- The underside of a drone's left wing, glued to ribs, foam cores and the upper skin.
- Datum: x outboard (to the left) from the aircraft's centre, y forward, z from the chord plane, where the skins meet.
- It reaches from x 125 to 1,650 mm. Root: nose y 105, chord 320, depth 14. Tip: nose y -8, chord 177, depth 9.
- Aileron: from x 1,005 to the tip. Its hinge line runs from y -148 there to y -135 at the tip; it swings 25 degrees each way, with a nose radius of 6.3.
- A servo cover, 49 square, lies flush at x 1,027, y -96.
- A boom under x 465 is joined by two pillars of 13 diameter at y 17 and -140, and by a plug with a flange of 12.5 x 53 (long side along y) at y -83. The rib's plinth for the plug's socket, 14.5 x 55, stands through this skin there.
- Load: 3 g lift, which puts this side in tension; the spar takes most of it.
- Sun and rain. 200 a year.

A skin 1.5 m long, shallow and open on one side, suits vacuum forming. I use ABS sheet at 0.75 mm, painted. Without the aileron's part the panel covers 0.34 m², so it weighs about 0.34 x 0.75 x 1.05 = 0.27 kg, and each further tenth of a millimetre would add 36 g. It can be this thin because foam and ribs back it, and because the underside is pulled, not pressed, in a pull-up.

The edge follows the chord plane, where it meets the upper skin at nose and trailing edge. The bond line is 0.15 mm at the nose; at the trailing edge the skins stay 0.5 mm apart, and the adhesive has to fill that.

From x 1,005 outward I trim the skin 4.5 mm ahead of the hinge line, which leaves the aileron free to swing. The remaining openings are routed or drilled after forming. The servo cover's window is 50 mm square, 0.5 mm clear all round. The plinth for the boom's plug gets 16 x 57 mm, 0.75 mm clear at its sides and 1 mm at its ends, and each pillar a 16 mm hole, so that the boom's forces go into the rib behind and never bear on the skin's edge. Inside corners of 3 mm or more suit the cutter.

The part in CadQuery (millimetres):

```python
"""Left lower skin. Here x points to the right, so the part lies at negative x: outboard is -x."""

import math
import cadquery as cq

GLUE = 0.15  # bond line
SEAM = GLUE / 2  # from a shell's edge to the parting
FLAP, WAIST, TRAIL = 50, 6.5, 1  # depth behind the hinge; half thickness there and at the trailing edge
WEDGE = (WAIST - TRAIL) / FLAP
COVE_LIP = 4.5
FLAP_GAP = 0.8
PLUG_PLATE = 2
HORN_T = 2
HORN_X = FLAP_GAP + PLUG_PLATE + HORN_T / 2
LINK = 45
SERVO_SHAFT = 7
SERVO_TILT = 3
COVER = 49
COVER_Z = -10.2
COVER_X = 19
ROOT_X, ROOT = 125, (105, 270, 14)  # foil: nose, run, down
TIP_X, TIP = 1650, (-8, 127, 9)
INCIDENCE = 5
SKIN = 0.75
AILERON_X, AILERON_L = 1005, 639
SPAR_AT = (-25, 4)
HARNESS_Y = -81
DSUB_FLANGE = (53, 12.5)
ROUTER_R = 3
BOOM_X = 465
BOOM_Z = -63
BOOM_BOLTS = (18, -138)
PILLAR_D = 13


def foil_at(x):
    """Nose, run and down of the foil at x."""
    share = (x - ROOT_X) / (TIP_X - ROOT_X)
    return tuple(a + (b - a) * share for a, b in zip(ROOT, TIP))


def foil_height(foil, u):
    """Distance of the lower side from the chord at u * u of the curved part: round at the nose, tangent to the wedge behind."""
    _, run, down = foil

    def shape(front, u):
        s, back = u * u, WAIST + (WAIST / 2 + WEDGE * run) / 3
        return u * (front * (1 - s) ** 2 * (1 + 2 * s) + 3 * back * s * s * (1 - s) + WAIST * s ** 3)

    crest = 0.6
    front = (down - shape(0, crest)) / (shape(1, crest) - shape(0, crest))
    return shape(front, u)


def foil_side(foil, inset=0):
    """The lower side from nose to trailing edge, as (y, z): points of the curve, then the end of the wedge."""
    nose, run, _ = foil
    points = []
    for k in range(17):
        u = k / 16
        slope = cq.Vector(0, 2 * u * run, (foil_height(foil, u + 1e-4) - foil_height(foil, u - 1e-4)) / 2e-4).normalized()
        points.append((nose - u * u * run - inset * slope.z, -max(foil_height(foil, u) - inset * slope.y, SEAM)))
    return [*points, (nose - run - FLAP, -(WAIST - inset - WEDGE * FLAP))]


def section(x):
    """The closed outline of the skin at x."""
    outer, inner = (foil_side(foil_at(x), inset) for inset in (0, SKIN))
    knots = list(range(len(outer) - 1))
    return (
        cq.Workplane("YZ", origin=(x, 0, 0))
        .spline(outer[:-1], parameters=knots)
        .lineTo(*outer[-1])
        .lineTo(*inner[-1])
        .lineTo(*inner[-2])
        .spline(inner[-2::-1], parameters=knots)
        .close()
        .val()
    )


def hinge_at(x):
    """The inner end of a control surface's hinge: x along the hinge, y ahead."""
    a, b = (cq.Vector(s, foil_at(s)[0] - foil_at(s)[1], 0) for s in (x, x + 100))
    return cq.Plane(origin=a, xDir=b - a, normal=(0, 0, 1))


def pad(plane, middle, width, length, height, radius):
    """A block with rounded corners about a point of the plane."""
    return cq.Workplane(plane).pushPoints([middle]).box(width, length, height).edges("|Z").fillet(radius)


def through_skin(y):
    """Where the z of a place on the boom passes the lower skin, seen square to the wing."""
    tilt, foil = math.radians(INCIDENCE), foil_at(BOOM_X)
    nose, run, _ = foil
    ahead, above = y - SPAR_AT[0], BOOM_Z - SPAR_AT[1]  # from the spar
    start_y = SPAR_AT[0] + ahead * math.cos(tilt) + above * math.sin(tilt)
    start_z = SPAR_AT[1] - ahead * math.sin(tilt) + above * math.cos(tilt)
    height = -foil_height(foil, math.sqrt((nose - y) / run))
    return (BOOM_X, start_y + math.tan(tilt) * (height - start_z))


AILERON_HINGE = hinge_at(AILERON_X)
servo_tilt = math.radians(SERVO_TILT)
cover_middle = (
    HORN_X + COVER_X,
    LINK + SERVO_SHAFT * math.cos(servo_tilt) + COVER_Z * math.sin(servo_tilt),
)  # from the hinge

skin = cq.Workplane(obj=cq.Solid.makeLoft([section(ROOT_X + SEAM), section(TIP_X - SEAM)], True))

# aileron bay
skin = skin.cut(pad(AILERON_HINGE, (AILERON_L, COVE_LIP - 50), 2 * AILERON_L, 100, 40, ROUTER_R))

# routed windows: the servo cover and the boom's plug
skin = skin.cut(pad(AILERON_HINGE, cover_middle, COVER + 1, COVER + 1, 80, 4.5))
skin = skin.cut(pad(cq.Plane.XY(), through_skin(HARNESS_Y), DSUB_FLANGE[1] + 3.5, DSUB_FLANGE[0] + 4, 80, ROUTER_R))

# holes for the boom's pillars
skin = skin.cut(
    cq.Workplane("XY", origin=(0, 0, -40))
    .pushPoints([through_skin(y) for y in BOOM_BOLTS])
    .circle((PILLAR_D + 3) / 2)
    .extrude(80)
)

result = skin.mirror("YZ")
```
